Six motor leads, 3.5 mm across as a bundle, climb from the stator to the terminals through a 7.5 mm hole in cast aluminium and must not chafe on it while the motor vibrates. The hole runs straight down from a flat top face and breaks into a 57 mm bore, whose axis lies 53 mm below that face and 10.5 mm to one side. The leads are pulled through after the lining is in, with the casting at 180 °C; in service it sees up to 130 °C. One is needed per motor, 3,000 a year.

The casting is heated to 180 °C with the lining already in place, which rules out common rubbers and points to silicone.

The bush is a tube of 7.7 mm in a 7.5 mm hole, so it grips by its own squeeze. Its 5.7 mm bore leaves the bundle about 2 mm of play for pulling through. The wall is 1 mm. A collar, 9.5 mm across and 1.2 mm high, covers the upper rim of the hole and stops the bush from going in too far. The leads are pulled upward, and against that only the squeeze holds the bush, so the collar must be held down while they are pulled through. A 0.4 mm chamfer at the lower end helps it in.

Below the collar it is 24.5 mm long and ends level with the crown of the 57 mm bore, so it cannot foul what slides in there. As the hole is off centre, about 2 mm at its lower end stays bare, and up to 3.8 mm on the side farthest from the crown. The leads bend into the hole just there, and the bush alone does not keep them from chafing on the lower rim. The casting's designer is therefore asked to have that rim rounded to a radius of 1 mm and left smooth, after hole and bore are machined and before the bush goes in. This is the usual safeguard where wires pass metal without a bush.

It is pressed in a mould that parts at the top of the collar, with a pin for the bore.

The part in build123d (millimetres):

```python
"""Lead bush."""

from build123d import *

HEIGHT = 104
AXIS_H = 51
TOP = HEIGHT - AXIS_H
BORE = 57
LEAD_HOLE = 7.5
BUSH_D, BUSH_BORE, BUSH_L = LEAD_HOLE + 0.2, 5.7, TOP - BORE / 2  # the six leads, 3.5 across, pass freely
COLLAR_D, COLLAR_H, BUSH_NOSE = 9.5, 1.2, 0.4
ON_BASE = (Align.CENTER, Align.CENTER, Align.MIN)
HANGING = (Align.CENTER, Align.CENTER, Align.MAX)

with BuildPart() as bush:
    Cylinder(COLLAR_D / 2, COLLAR_H, align=ON_BASE)
    Cylinder(BUSH_D / 2, BUSH_L, align=HANGING)
    chamfer(bush.edges().sort_by(Axis.Z)[0], BUSH_NOSE)
    Hole(BUSH_BORE / 2)

result = bush.part
```
